- Four of these carry a 9 kg bench heater and keep it from sliding; 4,000 are needed a year.
- Each fits an 8 mm round hole in the 1.2 mm steel floor of the case. It goes in from below, by hand.
- Inside the case there is 10 mm of free height above the floor's underside.
- Screw heads hang 4.3 mm below the floor. They must clear the bench by at least 5 mm.
- Load, with 1 kg of ware: about 30 N on each rear foot when level, 50 N when the case rocks on two feet.
- The bench may be wet with water or 70% ethanol.

Grip on a wet bench and fitting by hand both point to rubber. EPDM stands water and ethanol, and it is moulded in one piece with its own fastener.

- The foot is 11.5 mm high, which leaves 7.2 mm under the screw heads.
- An 8 mm neck, 1.2 mm long, fills the hole and the thickness of the floor. Above it a barb of 9.6 mm holds the foot in. The barb overhangs by only 0.8 mm all round, so it folds through the hole. In the mould, a split plate frees it.
- The stem tapers to 6.8 mm at its tip to find the hole, and ends 5 mm above the floor's underside.
- The body is 22 mm across, so a wide shoulder bears on the sheet. Its lower edge has an 8 mm radius.

CAD program (CadQuery, mm):

```python
"""Foot."""

import cadquery as cq

T = 1.2
MID = T / 2
FOOT_D, FOOT_H, FOOT_R = 22, 11.5, 8
FOOT_STEM, FOOT_BARB, FOOT_TIP = 8, 0.8, 5

stem, barb = FOOT_STEM / 2, FOOT_STEM / 2 + FOOT_BARB
half = (
    cq.Sketch()
    .polygon([
        (0, -FOOT_H), (FOOT_D / 2 - 1, -FOOT_H), (FOOT_D / 2, 0), (stem, 0), (stem, T), (barb, T),
        (barb, T + MID), (stem - MID, FOOT_TIP), (0, FOOT_TIP), (0, -FOOT_H),
    ])
    .vertices("<Y and (not <X)")
    .fillet(FOOT_R)
    .reset()
)
foot = cq.Workplane("XZ").placeSketch(half).revolve(360, (0, 0, 0), (0, 1, 0))

result = foot
```
